- Outer left wall of an upright, foam-insulated lab refrigerator. Foam bonds to its inner face; low at the rear it closes the machine space.
- Datum: the wall's outer face, the cabinet's front plane and the room floor.
- Base rail: stands against the inner face, 36 to 90.5 mm above the floor and 8 to 557 mm behind the front.
- Roof: its top is at 1,530 mm, and its 16 mm turned-down flange lies against the inner face.
- Back panel: its front face is 564.4 mm behind the front, and its edge 2 mm in from the datum face.
- Mouth strip: begins 22 mm in, at the front plane.
- Door gasket: its 9 mm magnet strip must grip this wall's front, centred 12.5 mm in.
- Load: half of a 254 kg loaded cabinet, 1,240 N, down into the base rail.
- Room at 25 °C and 60% humidity.
- 3,000 a year, in a sheet-metal shop without a large press.

The wall has to give the door magnet something to hold, join four neighbours and carry 1,240 N. Steel does all three, and a shop without a large press can laser-cut and fold it. I chose 0.6 mm DC01, powder-coated after spot-welding so that the coating doesn't get in the way of the welds.

The part is a shallow channel, 1,494 mm high and 564.4 mm deep, with a 22 mm flange at front and rear. The front flange ends where the mouth strip begins. The magnet lies 8 to 17 mm in, so it sits wholly on flat steel. The back panel laps 20 mm of the rear flange, which leaves room for spot welds.

The section is about 0.6 × 607 = 364 mm², so the load makes only 1,240 / 364 = 3.4 MPa. Thin sheet this tall would buckle or drum long before it yielded; the bonded foam holds most of it flat, and the base rail stiffens its foot.

The part in CadQuery (millimetres):

```python
"""Left side. x = 0 is the cabinet's middle, so the wall's outer face is x = -297; y = 0 is the front plane and z = 0 the floor."""

import cadquery as cq

WIDTH = 594
DEPTH = 565
SKIN = 0.6
SIDE, BACK_Y = WIDTH / 2, DEPTH - SKIN
BASE_Z, ROOF_Z = 36, 1530
WALL_X = 264
BREAKER = 11
MOUTH_X = WALL_X + BREAKER

inside = (
    cq.Workplane("XY", origin=(-SIDE + SKIN, SKIN, BASE_Z))
    .box(SIDE - SKIN - MOUTH_X, BACK_Y - 2 * SKIN, ROOF_Z - BASE_Z, centered=False)
    .edges("|Z and <X")
    .fillet(SKIN)
)

side = (
    cq.Workplane("XY", origin=(-SIDE, 0, BASE_Z))
    .box(SIDE - MOUTH_X, BACK_Y, ROOF_Z - BASE_Z, centered=False)
    .edges("|Z and <X")
    .fillet(2 * SKIN)
    .cut(inside)
)

result = side
```
